A gate valve's stem turns without rising, and a nut inside the wedge changes that turning into lift.

- Stem: stainless steel, Tr20 × 4 left-hand thread, 5 rpm.
- Wedge: an iron core holds the nut and keeps it from turning. Room in the core is 34 mm along the pipe, 30.1 mm across it and 24.05 mm high. The core pushes back on the nut's underside when closing and on its top when opening.
- Load: about 13 kN and 50 Nm as the wedge is squeezed shut; about 4 kN while moving.
- Rubber is cured round the nut, and the thread runs in water up to 80 °C with only silicone grease.
- The valve stands idle for months and must then still move.
- Quantity: 2,000 a year.

The thread slides under load in water, often after a long rest. Tin bronze runs on stainless steel without seizing and does not rust.

A length of 24 mm gives six turns of thread. Each bears on a ring between 16 and 19.9 mm diameter, about 110 mm², so 13 kN gives 13,000/(6 × 110) = 20 MPa.

The outside is a plain 30 mm square. Its flat sides stop it from turning in the core, so it needs no pin or key, and its flat ends pass the thrust up and down. Beyond the thread's 20.5 mm root there is still 4.75 mm of bronze at the thinnest point.

Square bar already has nearly this shape. Bought slightly oversize, it is milled on all four sides to 30 mm, +0/−0.1 mm, as the core's room is only 0.1 mm wider. A length is sawn off, faced to 24 mm, +0/−0.05 mm, bored to 16 mm and threaded on a lathe. The thread has 0.15 mm of play each way, so that it runs freely.

CAD program (CadQuery, mm):

```python
"""Stem nut."""

from math import radians, tan
import cadquery as cq


def mirrored(half):
    """A whole outline from its upper half."""
    return half + [(x, -y) for x, y in reversed(half)]


NUT_SIZE = (30, 30, 24)
STEM_D = 20
STEM_LEAD = 4
NUT_BORE, NUT_ROOT, THREAD_PLAY = STEM_D - STEM_LEAD, STEM_D + 0.5, 0.15


def thread_groove(body, root, crest, pitch_d, lead, angle, starts, left=False):
    """Cuts a trapezoidal thread, one turn from each start."""
    past = crest + (0.4 if crest > root else -0.4)
    half = [
        (d / 2, (lead / 2 + THREAD_PLAY + way * abs(d - pitch_d) * tan(radians(angle / 2))) / 2)
        for d, way in ((root, -1), (past, 1))
    ]
    helix = cq.Wire.makeHelix(lead, lead, pitch_d / 2, lefthand=left)
    turn = cq.Workplane("XZ").polyline(mirrored(half)).close().sweep(helix, isFrenet=True)
    for z in starts:
        body = body.cut(turn.translate((0, 0, z)))
    return body


part = (
    cq.Workplane("XY")
    .box(*NUT_SIZE, centered=(True, True, False))
    .faces(">Z")
    .workplane()
    .hole(NUT_BORE)
)

result = thread_groove(
    part,
    NUT_ROOT,
    NUT_BORE,
    STEM_D - STEM_LEAD / 2,
    STEM_LEAD,
    30,
    range(-6, NUT_SIZE[2] + 2, STEM_LEAD),
    left=True,
)
```
